Rear end of a 45 mm robot joint, carrying motor and driver; 1,500 a year. Heights are from the rear mounting plane, angles from +x.

Stator: 22 mm bore, 11.4 to 16.4 mm, air gap 0.25 mm, 13 W of heat; its 34 mm wiring ring reaches down to 8.9 mm. A 1.5 mm pin, half in its bore at 90°, keys it. Rotor bearings: two flanged 3 x 7 x 3, end faces at 10.3 and 16.5 mm. A 45 mm sleeve and a can of 40.6 mm bore stand at 6.3 mm, with M2 screws radially at 9.1 mm, every 60° from 30°. A 1.5 x 4 mm pin, 20.2 mm out at 120°, keys the can.

Driver board: 35 mm, upper face at 4.6 mm, parts 1.7 mm tall, M2 screws 14.8 mm out at 30°, 135° and 255°. The same screws hold a 36.95 mm cover, which fits into the cap up to 4.5 mm. A 16 x 2 mm header passes at 180°, 14.3 mm out, and a 3.5 mm flex at 0°. Host plugs, up to 10 mm wide, enter at 60° and 300°. Rear mounting: six M2 on 41 mm, from 30°.

The 0.25 mm air gap decides how this is made: stator seat, bearing bore and the can's spigot are turned in one holding, so they share an axis. 6061-T6 machines well and leads the 13 W outward.

The stator seat is 21.95 mm, which leaves 0.05 mm for adhesive. Both bearings press into one bore of 6.995 mm in a central tube. The spigot is 40.57 mm across with a 2.8 mm wall, enough thread for the radial M2 screws.

A 1 mm floor from 6.8 to 7.8 mm parts the motor from the driver. It leaves 2.2 mm over the board and 1.1 mm under the wiring ring. Three bosses reach down to the board's face. A 17 x 2.8 mm window passes the header, and a slot at 0° the flex.

The rim is milled back to six feet, 4 mm wide and 3.5 mm tall. They take the mounting threads and leave open gaps for the plugs. The cap is anodised.

The part in build123d (millimetres):

```python
"""Rear cap."""

import math
from build123d import *

OUTER_D = 45
FOOT_H, FOOT_W, FEET, FOOT_ANGLE = 3.5, 4, 6, 30
RIM_H = 2.8  # the rear cap's edge
RADIAL_Z = 9.1
EDGE, LEAD = 0.2, 0.3  # edge break; lead-in
SMALL_PRESS = 0.005
SLIP = 0.03
BOND = 0.05
M2 = 2
M2_CORE = 1.6
SMALL = dict(bore=3, od=7, width=3, inner=4.3, outer=5.9, ball=1.2, balls=7, play=0.008)  # F683-ZZ
KEY_D = 1.5
KEY_HOLE = KEY_D + BOND
CAN_KEY_R = 20.2
CAN_KEY_ANGLE = 120
CAN_BORE = 40.6
SPIGOT_D = CAN_BORE - SLIP
WAY_W = 5
STATOR_BORE = 22
STATOR_H = 5
STATOR_KEY_ANGLE = 90
CAP_BORE, TROUGH_D, SPIGOT_H, CEILING_Z, FLOOR_T = 37, 35, 4.6, 6.8, 1
HAT_D, HAT_BORE, HAT_Z, HAT_T = 23.6, 19.6, 11.1, 1  # the raised middle, which carries the stator
SEAT_BORE, TUBE_D, TUBE_H = 19, 10, 4.6  # the stator's seat; the rotor bearings' tube
FOOT_HOLE_R, FOOT_TAP_H, FOOT_HOLE_H = 20.5, 4, 4.8  # M2, for mounting by the rear
BOSS_D, BOSS_FILLET = 4.6, 1.6
WINDOW_L, WINDOW_W, WINDOW_FILLET = 17, 2.8, 1  # for the phase socket, at -x
LEAD_SLOT_R, CUTTER_R = 15.5, 1.5  # for the encoder lead, at +x; corners that the end mill leaves
BOARD_T = 1.2
Z_BOARD = 3.4
BOARD_SCREW_R, BOARD_SCREW_ANGLES = 14.8, (30, 135, 255)  # uneven, so that board and cover fit one way only
PHASE_R = 14.3
Z_SEAM = FOOT_H + RIM_H
Z_SPIGOT = Z_SEAM + SPIGOT_H
Z_FLOOR = CEILING_Z + FLOOR_T
Z_STATOR = Z_SPIGOT + 0.5  # the rotor clears the spigot
Z_BOSS = Z_BOARD + BOARD_T
CAP_H = Z_STATOR + STATOR_H
UP = (Align.CENTER, Align.CENTER, Align.MIN)
DOWN = (Align.CENTER, Align.CENTER, Align.MAX)
OUTWARD = (Align.MIN, Align.CENTER)


def polar(r, angle):
    return r * math.cos(math.radians(angle)), r * math.sin(math.radians(angle))


def spaced(count, start=0):
    return [start + k * 360 / count for k in range(count)]


def rims(builder, *places):
    """The circular edges at each (diameter, height)."""
    circles = builder.edges().filter_by(GeomType.CIRCLE)
    return [e for e in circles for d, z in places if abs(2 * e.radius - d) < 1e-4 and abs(e.arc_center.Z - z) < 1e-4]


def radial_places(z):
    """On the wall above each foot, with z pointing outward."""
    return [Location(Plane((*polar(OUTER_D / 2, a), z), x_dir=(0, 0, 1), z_dir=(*polar(1, a), 0))) for a in spaced(FEET, FOOT_ANGLE)]


def recess_sketch():
    """The driver's room in the rear cap, round its three bosses."""
    with BuildSketch() as recess:
        Circle(CAP_BORE / 2)
        for angle in BOARD_SCREW_ANGLES:
            with PolarLocations(BOARD_SCREW_R, 1, angle):
                Circle(BOSS_D / 2, mode=Mode.SUBTRACT)
                Rectangle(BOSS_D, BOSS_D, align=OUTWARD, mode=Mode.SUBTRACT)
        at_wall = [v for v in recess.vertices() if abs(math.hypot(v.X, v.Y) - CAP_BORE / 2) < 1e-4 and abs(v.Y) > 1e-4]
        fillet(at_wall, BOSS_FILLET)
    return recess.sketch


seat_d, tube_bore, tube_top = STATOR_BORE - BOND, SMALL["od"] - SMALL_PRESS, HAT_Z + TUBE_H
recess = recess_sketch()
with BuildPart() as cap:
    with BuildSketch(Plane.XZ):
        Polygon((CAP_BORE / 2, 0), (OUTER_D / 2, 0), (OUTER_D / 2, Z_SEAM), (SPIGOT_D / 2, Z_SEAM), (SPIGOT_D / 2, Z_SPIGOT),
                (TROUGH_D / 2, Z_SPIGOT), (TROUGH_D / 2, Z_FLOOR), (HAT_D / 2, Z_FLOOR), (HAT_D / 2, Z_STATOR), (seat_d / 2, Z_STATOR),
                (seat_d / 2, CAP_H), (SEAT_BORE / 2, CAP_H), (SEAT_BORE / 2, HAT_Z + HAT_T), (TUBE_D / 2, HAT_Z + HAT_T), (TUBE_D / 2, tube_top),
                (tube_bore / 2, tube_top), (tube_bore / 2, HAT_Z), (HAT_BORE / 2, HAT_Z), (HAT_BORE / 2, Z_BOSS), (CAP_BORE / 2, Z_BOSS), align=None)
    revolve(axis=Axis.Z)
    chamfer(rims(cap, (OUTER_D, Z_SEAM)), EDGE)
    chamfer(rims(cap, (CAP_BORE, 0), (SPIGOT_D, Z_SPIGOT), (seat_d, CAP_H), (tube_bore, tube_top), (tube_bore, HAT_Z)), LEAD)
    extrude(recess, CEILING_Z, dir=(0, 0, 1), mode=Mode.SUBTRACT)
    with BuildSketch():  # all but the feet is cut back
        Circle(OUTER_D)
        with PolarLocations(CAP_BORE / 2 - FOOT_W, FEET, FOOT_ANGLE):
            Rectangle(3 * FOOT_W, FOOT_W, align=OUTWARD, mode=Mode.SUBTRACT)
    extrude(amount=FOOT_H, mode=Mode.SUBTRACT)
    with Locations(Plane.XY.rotated((180, 0, 0))):
        with PolarLocations(FOOT_HOLE_R, FEET, FOOT_ANGLE):
            CounterBoreHole(M2_CORE / 2, M2 / 2, FOOT_TAP_H, FOOT_HOLE_H)
    with Locations(*[polar(BOARD_SCREW_R, a) for a in BOARD_SCREW_ANGLES]):
        Cylinder(M2 / 2, Z_FLOOR, align=UP, mode=Mode.SUBTRACT)
    with Locations(*radial_places(RADIAL_Z)):
        Cylinder(M2 / 2, (OUTER_D - TROUGH_D) / 2 + 1, align=DOWN, mode=Mode.SUBTRACT)
    with BuildSketch(Plane.XY.offset(CEILING_Z)):  # the phase socket reaches through this window
        with Locations((-PHASE_R, 0)):
            RectangleRounded(WINDOW_W, WINDOW_L, WINDOW_FILLET)
    extrude(amount=FLOOR_T, mode=Mode.SUBTRACT)
    with BuildSketch(Plane.XY.offset(Z_SEAM)):  # the encoder lead's way into the driver's room, and the groove of the can's key
        with Locations((LEAD_SLOT_R, 0)):
            RectangleRounded(2 * WAY_W, WAY_W, CUTTER_R, align=OUTWARD)
        with PolarLocations(CAN_KEY_R, 1, CAN_KEY_ANGLE):
            Circle(KEY_HOLE / 2)
            Rectangle(KEY_D, KEY_HOLE, align=OUTWARD)
    extrude(amount=SPIGOT_H, mode=Mode.SUBTRACT)
    with BuildSketch(Plane.XY.offset(Z_STATOR)):  # the stator key's groove
        with PolarLocations(STATOR_BORE / 2, 1, STATOR_KEY_ANGLE):
            Circle(KEY_HOLE / 2)
    extrude(amount=STATOR_H, mode=Mode.SUBTRACT)

result = cap.part
```
